Hydraulic hoses leave the engine bay of a firefighting robot through a slot in a 10 mm steel wall. Hot air must not follow them into the cool bay outside. Please close the slot around the hoses.

Datum is the slot's lower rear corner, x forward, z up. The slot is 222 long and 60 high. Hoses pass squarely at these points (x, z, diameter): (32, 44, 14), (32, 16, 14), (62, 16, 14), (82, 44, 14), (107, 16, 12), (127, 44, 12), (152, 43, 16), (192, 28, 28). They have crimped ends larger than themselves, and they twitch when pressure comes on.

The wall has M6 threads at (−12, 38), (112, 72) and (234, 38). On the engine's side a bulkhead stands 4 ahead of the slot, so the curtain goes on the outside, where a floor lies 28 below the slot. The pressure difference is under 200 Pa. Expect oil mist and engine heat. We build 60 robots a year.

With under 200 Pa to hold back, this is a draught seal, and it must give when the hoses move. A flat sheet of NBR, 3 mm thick, gives and stands oil, but it needs a steel frame to hold it to the wall.

The sheet is 270 × 96 mm. It laps the slot by 24 at the ends and the top, where the screws sit in the middle of the lap. Below, where there is no screw and the floor is near, it laps by 12 and stays 16 above the floor.

The engine bay's pressure pushes the sheet off the wall, and three screws alone can't hold it there. Even if it were clamped right across at the height of the end screws, 200 Pa would bend its lower edge, 50 further down, outward by about 14 mm (E = 5 MPa). So a frame of 2 mm zinc-plated steel goes over the sheet: 270 × 96, with a 222 × 60 window in line with the slot and 6.6 mm holes for the same three screws. It is a piece of its own, asked of the wall's designer in these sizes, with corners of 8 mm radius; the program draws the sheet alone. Until the frame is fitted, the curtain doesn't seal. Its lower rail takes the push on 42 mm of the sheet's height, half the window and the lap. Over the 246 between the side rails, 200 Pa bends it by about 0.24 mm, a quarter of the gap round a hose. M6 × 12 screws reach 7 mm into the wall, and the hoses pass at least 9 clear of the steel. Slip the frame over the hoses' ends before they are connected.

Each hose has a hole 2 mm larger than itself, so the rubber doesn't chafe it and the gap is only 1 mm all round. The narrowest web between two holes is 9 mm. The crimped ends won't pass these holes, so a knife cut made at fitting lets each hose in from the side.

Sixty a year don't pay for a punch. Sheet and frame are laser-cut, holes and outline in one go.

CAD program (build123d, mm):

```python
"""Hose curtain, without its steel frame, in the robot's side view: x forward, y up (the brief's z). The slot's lower rear corner is at (368, 622)."""

from build123d import *

CLEAR = {3: 3.4, 4: 4.5, 5: 5.5, 6: 6.6, 8: 9, 10: 11, 12: 13.5, 16: 17.5, 20: 22, 24: 25}
CURTAIN_X, CURTAIN_Z, CURTAIN_T, CURTAIN_SCREWS = (368, 590), (622, 682), 3, [(356, 660), (480, 694), (602, 660)]  # the slot's limits, the sheet's thickness and the screws
VALVE_PORTS = {"left tilt": [(400, 666, 14), (400, 638, 14)], "right tilt": [(430, 638, 14), (450, 666, 14)], "blade": [(475, 638, 12), (495, 666, 12)], "supply": [(520, 665, 16)], "return": [(560, 650, 28)]}


def plate(outline, t, radius=0, plane=Plane.XY, mode=Mode.ADD):
    """A polygon, extruded evenly about its plane."""
    with BuildSketch(plane) as sketch:
        with BuildLine():
            FilletPolyline(*outline, radius=radius, close=True) if radius else Polyline(*outline, close=True)
        make_face()
    extrude(sketch.sketch, amount=t / 2, both=True, mode=mode)


def block(xs, ys, zs, radius=0, mode=Mode.ADD):
    """A box between limits, its upright edges rounded."""
    (x0, x1), (y0, y1), (z0, z1) = sorted(xs), sorted(ys), sorted(zs)
    plate([(x0, y0), (x1, y0), (x1, y1), (x0, y1)], z1 - z0, radius, Plane.XY.offset((z0 + z1) / 2), mode)


def holes(d, points, plane=Plane.XY, reach=60):
    """Round holes through all that lies within reach of a plane."""
    add([plane.location * Solid.make_cylinder(d / 2, 2 * reach, Plane((x, y, -reach))) for x, y in points], mode=Mode.SUBTRACT)


lines = sum(VALVE_PORTS.values(), [])

with BuildPart() as part:
    block((CURTAIN_X[0] - 24, CURTAIN_X[1] + 24), (CURTAIN_Z[0] - 12, CURTAIN_Z[1] + 24), (-CURTAIN_T / 2, CURTAIN_T / 2), 8)
    holes(CLEAR[6], CURTAIN_SCREWS)
    for x, z, d in lines:
        holes(d + 2, [(x, z)])

result = part.part
```
